Beside a robot stands a small table on two posts, where moulded parts are set down. Each post needs a foot that keeps the table from tipping and can be levelled. 600 a year.

Datum: the post's axis.

- The post is 45 x 45 mm and stands on the middle of the foot.
- Two bought angle brackets, 38 wide, hold it. Each takes one M8 screw into the foot, 48.5 mm to either side. The post's place should stay adjustable along the foot.
- The table top reaches 133 mm to one side of the post, and a 10 kg load may land on its very edge.
- Levelling: two bought M8 screw feet with 40 mm round bases.
- No open ends that catch sleeves; bought push-in caps have a 7.1 mm peg, 8 long.

An adjustable post calls for a continuous slot, so the foot is 45 x 45 extruded 6063 profile. A T-slot in each face, 10 wide at the mouth, takes M8 slot nuts for the brackets anywhere along it. The section matches the post, so their sides line up.

Two M8 holes for the screw feet sit at ±220. With the post in the middle, the load lands at most 133 mm out, well inside them, so it cannot tip the table. Toward that side the post may be moved by 87 mm at most, or the load can land outside the screw feet. Each hole passes through the slots and is threaded in the profile's solid core, which is 19 mm deep there.

The length is 484 mm. The screw feet's bases reach out to 240, so the ends at 242 just cover them and nobody trips on them. Each end has a 7 mm hole, 10 deep, which grips the cap's peg and stops short of the M8 hole.

The model, in build123d:

```python
"""Rest foot."""

from build123d import *

UP = (0, 0, 1)
PROFILE = 45
REST_FOOT_L = 484
REST_FEET = 220
SLOT_LIP = 4


def spot(place, point):
    return (place * Pos(point)).position


def heading(place, way):
    return spot(place, way) - place.position


def facing(point, way):
    """A place at the point whose z runs along the way."""
    return Location(Plane(origin=point, z_dir=way))


def side(x):
    return Plane.YZ.offset(x)


def outline(points):
    """A sketch through corners (u, v) or (u, v, radius)."""
    with BuildSketch(mode=Mode.PRIVATE) as sketch:
        with BuildLine():
            Polyline(*[p[:2] for p in points], close=True)
        make_face()
        for u, v, radius in [p for p in points if len(p) == 3 and p[2]]:
            fillet(sketch.vertices().sort_by_distance((u, v, 0))[0], radius)
    return sketch.sketch


def slab(plane, points, thickness, mode=Mode.ADD):
    extrude(plane * outline(points), amount=thickness, dir=plane.z_dir, mode=mode)


def turned(profile, place=Pos(), mode=Mode.ADD):
    """Revolves corners (radius, z) about the z of the place."""
    revolve(place * (Plane.XZ * outline(profile)), Axis(place.position, heading(place, UP)), mode=mode)


def bore(points, way, d, depth, start=0, mode=Mode.SUBTRACT):
    with Locations(*[facing(Vector(p) + Vector(way) * start, way) for p in points]):
        Cylinder(d / 2, depth - start, align=(Align.CENTER, Align.CENTER, Align.MIN), mode=mode)


def slotted_profile(plane, length):
    """45 x 45 with a T-slot of size 10 in each face."""
    h = PROFILE / 2
    face = [(-h, h, 3), (-5, h), (-5, h - SLOT_LIP), (-10, h - SLOT_LIP), (-10, h - 8.5), (-6, h - 13), (6, h - 13), (10, h - 8.5), (10, h - SLOT_LIP), (5, h - SLOT_LIP), (5, h)]
    slab(plane, [(c * u + s * v, c * v - s * u, *r) for c, s in ((1, 0), (0, 1), (-1, 0), (0, -1)) for u, v, *r in face], length)


with BuildPart() as foot:
    slotted_profile(side(-REST_FOOT_L / 2), REST_FOOT_L)
    bore([(x, 0, -PROFILE / 2) for x in (-REST_FEET, REST_FEET)], UP, 8, PROFILE)
    for s in (-1, 1):
        turned([(0, 0), (3.5, 0), (3.5, 10), (0, 12.1)], facing((s * REST_FOOT_L / 2, 0, 0), (-s, 0, 0)), Mode.SUBTRACT)  # for the end cap's peg

result = foot.part
```
